Two lengths of aluminium track meet end to end. A plate and bars on top carry the patient's weight across the joint; this part only keeps the side faces of the two lengths in line, one on each side of the joint.

Requirements, measured from the joint and from the track's underside:

- threaded M4 holes in the side wall at 20 and 50 mm either side of the joint, all 52 mm up;
- the wall is 3.5 mm thick with a hollow behind it, and the track is 62 mm high;
- the screws are 6 mm long under the head, with heads 7.6 mm across;
- the part and its screw heads may stand out no more than 6 mm;
- indoor use, wiped daily;
- 480 a year.

A flat bridge drawn against both side faces brings them level, so the part is a plain strip with two screws in each length of track. Two screws a side stop it from pivoting.

I make it of 2 mm S355. A 6 mm screw then passes the strip and still fills the 3.5 mm wall with thread. With the button heads it stands out a little over 4 mm.

The strip is 120 mm long, which leaves 10 mm beyond the centres of the outer holes. It is 12 mm wide, so the 7.6 mm heads sit fully on it, and its top edge stays 4 mm below the track's. The holes are 4.5 mm: they allow for small errors in hole position, while the flat face does the aligning.

Laser cutting gives outline, 3 mm corners and holes in one step. Deburring keeps the back flat, and zinc plating protects it.

The model, in build123d:

```python
"""Joint strip, lying on its back: x runs along the track from the joint, and y = 0 is 52 mm above the track's underside."""

from build123d import *

PLATE_R = 3
STRIP_L = 120
STRIP_W = 12
STRIP_T = 2
STRIP_SCREWS = (20, 50)
SMALL_HOLE = 4.5
SIDES = (-1, 1)
STRIP_HOLES = [(end * at, 0) for end in SIDES for at in STRIP_SCREWS]

with BuildPart() as strip:
    with BuildSketch():
        RectangleRounded(STRIP_L, STRIP_W, PLATE_R)
        with Locations(STRIP_HOLES):
            Circle(SMALL_HOLE / 2, mode=Mode.SUBTRACT)
    extrude(amount=STRIP_T)

result = strip.part
```
